This front housing carries the mechanism of a four-pole residual current device and keeps fingers off 400 V parts. Given as (up, out) in millimetres from the middle of the rail's face, it meets two axles, 2.5 × 71 mm, at (8, 48) with 166 N upward and at (-9, 57) with 86 N downward; a 3.5 mm spring rail that presses down with 58 N at -10.5 up; a 6 mm square crossbar, stopped with its outer face through (14.5, 51) at 19°; and, 35 up and down, eight terminal screws whose 8 mm heads reach 41.6 out. Across the row, they stand at ±9 and ±27, a 9 mm toggle swings +33 to -39° at -27 and a 9 × 6 mm test button sits at -9, 15 down; the rear housing ends at 26.5 out, the pitch is 72 mm, and 2,000 are needed a year. Seen from the front, a contact arm reaches 0.75 mm to both sides of each pole's middle, and its lever 5.3 mm to the right; at -27, a latch also reaches 3.95 mm to the left and the toggle's link 7.55 mm to the right. All must keep their places along the row.

With axles, springs and stops all in one moulding, their places depend on one mould and not on a joint. Polycarbonate of V0 grade insulates, stands knocks at the front and can be welded to the rear housing. Walls are 1.5 mm thick.

Five forks hang from the roof and support the upper axle between the side walls, so none of its free spans is over 16 mm. Four are open to the back and need no side cores. The fifth, at -16.8 beside the toggle's link, takes about 70 N of the 106 N that the link and one contact arm put on the axle there. On an open upper leg of 1.6 × 1.4 mm, pressed 1.35 mm behind its root, that would make 160 MPa where polycarbonate yields at about 60. The load also stays on for years, and polycarbonate then bears only about 15 MPa. So this fork is 5 mm thick and its upper leg 2 mm. Open to the back, that leg would still see about 30 MPa, so this fork is also closed behind the axle and drilled in line with the end seats: held at both ends and helped by the lower leg, the upper one sees less than 15 MPa. The other forks take up to 16 N, which would make 36 MPa in legs of 1.6 × 1.4 mm; they are 3 mm thick and their upper legs 2 mm, which brings them to about 12 MPa. All clear the crossbar by 0.4 mm, and a bevel at their backs lets it swing in past them when the levers are fitted. Thicker than the roof, the forks leave sink marks on the front, which are only a blemish. The axles' end seats do lie across the mould's pull, so they are drilled afterwards. Pressed into 2.44 mm, a 2.5 mm axle would stretch the polycarbonate round it by over 2% for good, and it crazes in time above about 1%. The seats are reamed to 2.5 mm instead, and a drop of adhesive that suits polycarbonate holds the axles.

Three ribs with 3.6 mm slots back the spring rail. Two posts, cut at 19°, meet the crossbar flat.

The screwdriver holes are 5.5 mm wide, too small for a finger and for the 8 mm heads, which stay captive 0.2 mm below them. The toggle's slot is 9.4 mm wide. The front steps from 85 mm high to 45 mm at 44 mm out, and ends at 64 mm.

The part in CadQuery (millimetres):

```python
"""RCD cover."""

import math
import cadquery as cq

cage_l = 8
cage_screw_l = 12
module, module_h, nose_h, shoulder_z, nose_z = 18, 85, 45, 44, 64
module_screw_y = 35
toggle_y, toggle_z, toggle_r, toggle_reach, toggle_w, toggle_t, toggle_throw = -9, 57, 8, 16, 9, 3, 66
toggle_at = (toggle_y, toggle_z)
tongue_w, tongue_h = 0.7, 1.2
four_poles = [(k - 1.5) * module for k in range(4)]
pole_t = 1.5
pole_in = 7.7
pole_screw_hole = 5.5
pole_plate_z = 25
pole_plate_t = 1.5
pole_plate_top = pole_plate_z + pole_plate_t
cell_y = module_screw_y - cage_l / 2 - 0.3
rod_d = 2.5
rod_play = 0.2
fork_t, link_fork_t = 3, 5  # the fork beside the link bears the most
pivot = (8, 48)
link_seat = (0, 7.5)
crank_r = 5.5
crank_off = 52
link_l = 12.8
toggle_reset = 6
arm_t = 1.5
lever_t = 3
lever_gap = 0.2
lever_x = arm_t / 2 + lever_gap
main_spring_at = (-9, 44)
rcd_w, rcd_tiers, rcd_toggle_x = 4 * module - 0.1, ((module_h / 2, shoulder_z), (nose_h / 2, nose_z)), four_poles[0]
crossbar_w = 6
crossbar_at = (7.2, -2.2)
crossbar_socket = (2.3, 5.3)
spring_rail_zs, spring_rail_t, rail_rib_xs, rail_rib_z = (41.3, 48.5), 3.5, (-18.55, 0, 18.55), 45.2
button_at = (four_poles[1], -15)
button_size = (9, 6)
least_draft = 0.6  # degrees, in bores and on ribs


def prism(points, start, end):
    """A polygon in y and z, extruded along x."""
    return cq.Workplane("YZ", origin=(start, 0, 0)).polyline(points).close().extrude(end - start)


def rods(d, start, end, at=((0, 0),), draft=0):
    """Upright rods; with draft, in degrees, they narrow toward end."""
    return cq.Workplane("XY", origin=(0, 0, start)).pushPoints(at).circle(d / 2).extrude(end - start, taper=draft)


def pads(w, h, start, end, at=((0, 0),), r=0, draft=0):
    """Upright blocks with corners of radius r; with draft, in degrees, they narrow toward end."""
    outlines = cq.Workplane("XY", origin=(0, 0, start)).pushPoints(at).rect(w - 2 * r, h - 2 * r)
    if r:
        outlines = outlines.offset2D(r)
    return outlines.extrude(end - start, taper=draft)


def polar(r, angle, centre=(0, 0)):
    return centre[0] + r * math.cos(math.radians(angle)), centre[1] + r * math.sin(math.radians(angle))


def swung(points, angle, centre=(0, 0)):
    """Points turned about the origin, which then goes to centre."""
    return [polar(math.hypot(u, v), math.degrees(math.atan2(v, u)) + angle, centre) for u, v in points]


def tiered_body(width, tiers, foot, inset=0):
    """A stepped cover's outside, or what lies so far inside it."""
    lower, upper = [
        pads(width - 2 * inset, 2 * (edge - inset), foot, top - inset, draft=least_draft)
        .edges(">Z and |X")
        .fillet(0.5 if inset else 1.4)
        for edge, top in tiers
    ]
    return lower.union(upper)


def weld_rebates(width, length, split):
    return pads(width - 2 * (pole_t - tongue_w) + 0.1, length + 0.1, split, split + tongue_h)


def toggle_arm(angle, reach, thick=toggle_t):
    """An arm out of the toggle's pivot, in y and z; the angle is upward from straight out."""
    roots = [polar(thick / 2, -angle + turn, toggle_at) for turn in (0, 180)]
    return [roots[0], polar(reach, 90 - angle, roots[0]), polar(reach, 90 - angle, roots[1]), roots[1]]


def toggle_seat(x=0, spare=0):
    """Room for a toggle: its arm stops on the ends of the slot. Spare degrees past off let it draw the link home to reset the latch."""
    up, down = toggle_arm(toggle_throw / 2, toggle_reach), toggle_arm(-toggle_throw / 2 - spare, toggle_reach)
    start, end = x - toggle_w / 2 - 0.2, x + toggle_w / 2 + 0.2
    barrel = cq.Workplane("YZ", origin=(start, 0, 0)).pushPoints([toggle_at]).circle(toggle_r + 0.2).extrude(end - start)
    return barrel.union(prism([*up[:2], *down[2:]], start, end))


def lever_angle(crank):
    """How far the contact lever stands open, with the toggle's crank at this angle."""
    y, z = (a - b for a, b in zip(polar(crank_r, crank, toggle_at), pivot))
    reach, arm = math.hypot(y, z), link_seat[1]
    return math.degrees(math.atan2(z, y) - math.acos((reach ** 2 + arm ** 2 - link_l ** 2) / (2 * reach * arm))) - 90


lever_off = lever_angle(crank_off)
rcd_screws = [(x, s * module_screw_y) for s in (1, -1) for x in four_poles]
rcd_cell_l, rcd_roof, rcd_well_z = module_h / 2 - pole_t - cell_y, nose_z - pole_t, pole_plate_top + cage_screw_l + 3.3
rcd_cell_ys = [s * (cell_y + rcd_cell_l / 2) for s in (1, -1)]
spring_rail_y = main_spring_at[0] - pole_t


def pole_pockets(body, length, ys, start, end):
    """A pocket for each of the four poles, between walls of one thickness."""
    walls = [(pole_t - rcd_w) / 2, -module, 0, module, (rcd_w - pole_t) / 2]
    for left, right in zip(walls, walls[1:]):
        at = [((left + right) / 2, y) for y in ys]
        body = body.cut(pads(right - left - pole_t, length, start, end, at, r=1, draft=least_draft))
    return body


def make_rcd_cover_moulding():
    """It holds the whole mechanism: forks carry the levers' axle and keep levers, latch and arms in their places, ribs carry the toggle's axle and back the spring rail, and posts stop the crossbar at off."""
    t, foot, draft = pole_t, pole_plate_top, least_draft
    beside = lever_x + lever_t + lever_gap + t / 2
    forks = [four_poles[1] + crossbar_socket[1] + 0.1 + fork_t / 2, *[x - arm_t / 2 - 0.1 - fork_t / 2 for x in four_poles[1:]]]
    link_fork = four_poles[0] + pole_in + link_fork_t / 2
    fork_h, fork_y = rod_d + 3.95, pivot[0] + 0.225  # the upper legs are the thicker ones
    side, latch = (t - rcd_w) / 2, rcd_toggle_x - beside + t / 2 + 0.1

    body = tiered_body(rcd_w, rcd_tiers, foot).cut(tiered_body(rcd_w, [(cell_y, shoulder_z), rcd_tiers[1]], foot, t))
    body = pole_pockets(body, rcd_cell_l, rcd_cell_ys, foot, shoulder_z - t)
    body = (
        body
        .union(rods(pole_screw_hole + 3, shoulder_z - t, rcd_well_z, rcd_screws, draft=1))  # the screws' heads are captive under these
        .cut(rods(pole_screw_hole, shoulder_z, rcd_well_z, rcd_screws, draft=draft))
        .union(pads(fork_t, fork_h, rcd_roof, pivot[1] - 3, [(x, fork_y) for x in forks], draft=draft))
        .cut(pads(fork_t + 0.2, rod_d + rod_play, pivot[1] - 3, pivot[1] + rod_d / 2 + 0.1, [(x, pivot[0]) for x in forks], draft=draft))
        .union(pads(link_fork_t, fork_h, rcd_roof, pivot[1] - 3, [(link_fork, fork_y)], draft=draft))  # closed behind the axle, and drilled afterwards
        .cut(prism([(pivot[0] + 2.5, pivot[1] - 4), (pivot[0] + 3.5, pivot[1] + 1), (pivot[0] + 3.5, pivot[1] - 4)], four_poles[0], four_poles[-1]))  # lets the crossbar swing in past the forks
        .union(pads(latch - side, 1.2, rcd_roof, pivot[1] - 3, [((side + latch) / 2, pivot[0] + s * 2) for s in (1, -1)], draft=draft))  # keep the latch on its lever
    )

    back, front = -nose_h / 2 + t / 2, spring_rail_y + spring_rail_t
    body = (
        body
        .union(pads(t, front + 2 - back, rcd_roof, rail_rib_z, [(x, (front + 2 + back) / 2) for x in rail_rib_xs], draft=draft))
        .union(pads(t, pivot[0] - front, rcd_roof, toggle_z - 7, [(rail_rib_xs[0], (pivot[0] + front) / 2)], draft=draft))  # keeps the link in its eyes
        .cut(pads(2 * t, spring_rail_t + 0.1, rail_rib_z, spring_rail_zs[1], [(x, front - spring_rail_t / 2) for x in rail_rib_xs], draft=draft))
        .cut(pads(2 * t, rod_d + 0.3, spring_rail_zs[1], toggle_z + rod_d / 2 + 0.1, [(x, toggle_y) for x in rail_rib_xs], draft=draft))
    )

    (y0, z0), (y1, z1) = swung([(crossbar_at[0] + s * 2, crossbar_at[1] + crossbar_w / 2) for s in (-1, 1)], lever_off, pivot)
    for x in (-module + 2, module + 2):
        body = (
            body
            .union(pads(t + 0.2, y1 - y0, rcd_roof, z0, [(x, (y0 + y1) / 2)], draft=draft))
            .cut(prism([(y0, z0), (y1, z1), (y1, z0)], x - t, x + t))
        )

    return (
        body
        .cut(toggle_seat(rcd_toggle_x, toggle_reset))
        .cut(weld_rebates(rcd_w, nose_h, foot))
        .cut(pads(button_size[0] + 0.4, button_size[1] + 0.4, rcd_roof, nose_z, [button_at], r=1.7))
        .cut(pads(0.4, nose_h, nose_z - 0.4, nose_z, [(-module, 0)]))  # seam
        .cut(pads(5, 2, nose_z - 0.5, nose_z, [(rcd_toggle_x, y) for y in (1.5, 7.5)]))
    )


result = make_rcd_cover_moulding()
# The closed fork is drilled through the left seat; all seats are reamed to the axles' size, as polycarbonate crazes round a press fit
result = result.cut(cq.Workplane("YZ", origin=(four_poles[0] + pole_in, 0, 0)).pushPoints([pivot]).circle(rod_d / 2).extrude(link_fork_t + 0.5))
for s in (1, -1):
    result = result.cut(
        cq.Workplane("YZ", origin=(s * (rcd_w / 2 - 2), 0, 0))
        .pushPoints([pivot, toggle_at])
        .circle(rod_d / 2)
        .extrude(s * 2)
    )
```
